- First link of a motor-driven finger; one design for all eight in a pair of hands, 160 a year.
- Datum: knuckle axis; x along the straight finger, z toward its back, y across.
- Knuckle: turns 0 to 90° round a metal post 9 wide and 14 high, with front corners of radius 6 that reach 7.4 from the axis; it stands on a wall at x = -11.5. The driving shaft, 6 mm, has cross holes for 2 x 16 pins at y = ±6.7, leaning 45°.
- Fingertip: tongue 9 wide, 9.3 in radius, on a 3 x 16 pin at x = 44; bends 74° toward the palm.
- A steel link 2 thick runs inside, from a 2 mm pin in the post at (-4.1, -4.1) to the tongue. That pin goes in after the finger, from the side.
- The finger must stop just past straight.
- Torque: one finger may take 6 N m.
- Neighbours are at least 19 apart.

The finger is a fork at both ends with a narrow slot between, 17 deep and open toward the palm. That is awkward to mould or mill but simple to sinter, so it is PA12, with the pin holes reamed.

It is 18 wide, which leaves at least 1 to its neighbour. Both forks are 9.6 wide for their 9 mm partners, so each cheek keeps 4.2 at the knuckle and 3.7 at the middle joint. A 2.6 slot takes the link.

Two pins carry the torque from the shaft, one through each cheek. At 6 N m each takes 3 N m, or 273 N on either side of the shaft. Over 2 x 5 mm that is 27 MPa on average and about 37 at the pin's ends, below the 48 that PA12 bears.

A heel at the root ends at x = -11.4, 0.1 before the wall, and meets it about 1° past straight. Sintering can leave it 0.2 too long, which would stop the finger about 2.5° short of straight, so a long heel must be filed back to x = -11.4 before the finger is fitted. A curved slot through the cheeks lets the link's pin in while the finger is slightly bent. The middle pin is gripped here, in a 2.95 hole, and the fingertip turns on it.

CAD program (CadQuery, mm):

```python
"""Finger base."""

import math
import cadquery as cq


def polar(r, angle):
    return r * math.cos(math.radians(angle)), r * math.sin(math.radians(angle))


SHAFT_D = 6
BASE_L = 44
TONGUE_R = 9.3
FORK_W = 9.6
LINK_SLOT = 2.6
POST_HALF = 7
PIN_GRIP = 0.05  # the middle pin's hole is reamed so much smaller than the pin; the spring pins grip in holes of their nominal size
BASE_ROWS = [(-11, -9, 9, -11, 11, 4.5), (5, -9, 9, -11, 11, 4), (16, -8.5, 8.5, -10, 10, 3), (40, -8.5, 8.5, -9.6, 9.6, 3.4), (53.3, -8.5, 8.5, -9.3, 9.3, 3.4)]
ANCHOR = (5.8, 225)
CROSS_PIN = (2, 16)
FINGER_PINS = (-6.7, 6.7)
FINGER_PIN_LEAN = -45
HEEL = (-11.4, 2, 6)  # a heel on each finger meets the wall just past straight


def slice_at(x, y0, y1, z0, z1, n):
    """The outline across X at x: y0 to y1 wide at mid-height, z0 to z1 high. n: 2 an ellipse, 3 full, 6 nearly square."""
    y, half, mid, edges = (y0 + y1) / 2, (y1 - y0) / 2, (z0 + z1) / 2, []
    for high in (z1 - mid, z0 - mid):
        turns = [k * math.pi / 400 for k in range(401)]
        rise = [abs(math.sin(t)) ** (2 / n) if 0 < k < 400 else 0 for k, t in enumerate(turns)]
        fine = [cq.Vector(x, y + half * math.copysign(abs(math.cos(t)) ** (2 / n), math.cos(t)), mid + high * r) for t, r in zip(turns, rise)]
        run = [0]
        for a, b in zip(fine, fine[1:]):
            run.append(run[-1] + (b - a).Length)
        points = [fine[0]]
        for k in range(1, 12):
            s = run[-1] * k / 12
            i = max(j for j, length in enumerate(run) if length <= s)
            points.append(fine[i] + (fine[i + 1] - fine[i]) * ((s - run[i]) / (run[i + 1] - run[i])))
        points.append(fine[-1])
        ways = [cq.Vector(0, 0, math.copysign(run[-1] / 12, way * high)) for way in (1, -1)]
        edges.append(cq.Edge.makeSpline(points, tangents=ways, parameters=list(range(13)), scale=False))
    return cq.Wire.assembleEdges(edges)


def rounded(s, depth):
    """Rows that close the end s over depth with a barrel about Y."""
    x, y0, y1, z0, z1, n = s
    mid, out = (z0 + z1) / 2, []
    for f in (0.12, 0.2, 0.3, 0.4, 0.5, 0.6, 0.7, 0.8, 0.87, 0.93, 0.97, 0.99, 1):
        out.append((x + depth * (1 - math.sqrt(1 - f * f)), y0, y1, mid + (z0 - mid) * f, mid + (z1 - mid) * f, n))
    return out


def even(rows):
    """Rows at even steps, on curves that pass through the given ones and never overshoot them: a loft through uneven sections bulges."""
    steps = [math.hypot(b[0] - a[0], max(abs(v - u) for u, v in zip(a[1:5], b[1:5]))) for a, b in zip(rows, rows[1:])]
    rates = [[(v - u) / h for u, v in zip(a, b)] for a, b, h in zip(rows, rows[1:], steps)]
    slopes = [rates[0], *([2 * p * q / (p + q) if p * q > 0 else 0 for p, q in zip(a, b)] for a, b in zip(rates, rates[1:])), rates[-1]]
    out, count = [], 26
    for i in range(count):
        s, k = i * sum(steps) / (count - 1), 0
        while k < len(steps) - 1 and s > steps[k]:
            s, k = s - steps[k], k + 1
        t, h = s / steps[k], steps[k]
        out.append([(1 + 2 * t) * (1 - t) ** 2 * a + t * (1 - t) ** 2 * h * p + t * t * (3 - 2 * t) * b + t * t * (t - 1) * h * q for a, b, p, q in zip(rows[k], rows[k + 1], slopes[k], slopes[k + 1])])
    return out


def digit(rows, end):
    """A finger's body, with a barrel at its root and another, so deep, at its end."""
    rows = rounded(rows[0], -rows[0][0]) + rows[1:-1] + rounded(rows[-1], -end)[::-1]
    return cq.Workplane(obj=cq.Solid.makeLoft([slice_at(*r) for r in even(rows)]))


def block(xs, ys, zs):
    size = [b - a for a, b in (xs, ys, zs)]
    return cq.Workplane("XY").box(*size).translate(tuple(sum(span) / 2 for span in (xs, ys, zs)))


def both(size):
    return -size / 2, size / 2


def pocket(x, radius, way):
    """The room of a finger joint at x: round toward the back of the finger, straight toward the palm, and open on the side away from way."""
    start, middle, end = ((way * px, pz) for px, pz in (polar(radius, a) for a in (0, 35, 68)))
    return (
        cq.Workplane("XZ", origin=(x, 0, 0))
        .moveTo(*start)
        .threePointArc(middle, end)
        .lineTo(end[0], 15)
        .lineTo(-way * 15, 15)
        .lineTo(-way * 15, -15)
        .lineTo(way * radius, -15)
        .close()
        .extrude(FORK_W / 2, both=True)
    )


part = (
    digit(BASE_ROWS, TONGUE_R)
    .union(block((HEEL[0], 0), both(15), HEEL[1:]))
    .cut(pocket(0, POST_HALF + 1, 1))
    .cut(pocket(BASE_L, TONGUE_R + 0.4, -1))
    .cut(block((0, BASE_L), both(LINK_SLOT), (-15, 7.4)))
)

# the link's anchor pin goes in through this slot
inner, outer = ANCHOR[0] - 2.4 / 2, ANCHOR[0] + 2.4 / 2
first, middle, last = (ANCHOR[1] + a for a in (8, 20, 32))
anchor_slot = (
    cq.Workplane("XZ")
    .moveTo(*polar(outer, first))
    .threePointArc(polar(outer, middle), polar(outer, last))
    .tangentArcPoint(polar(inner, last), relative=False)
    .threePointArc(polar(inner, middle), polar(inner, first))
    .tangentArcPoint(polar(outer, first), relative=False)
    .close()
    .extrude(12, both=True)
)
part = part.cut(anchor_slot)

shaft_hole = cq.Workplane("XZ").circle((SHAFT_D + 0.15) / 2).extrude(12, both=True)
middle_hole = cq.Workplane("XZ", origin=(BASE_L, 0, 0)).circle((3 - PIN_GRIP) / 2).extrude(9, both=True)
finger_pin_holes = (
    cq.Workplane("XY", origin=(0, 0, 11))
    .pushPoints([(0, y) for y in FINGER_PINS])
    .circle(CROSS_PIN[0] / 2)
    .extrude(-27)
    .rotate((0, 0, 0), (0, 1, 0), FINGER_PIN_LEAN)
)

result = part.cut(shaft_hole).cut(middle_hole).cut(finger_pin_holes)
```
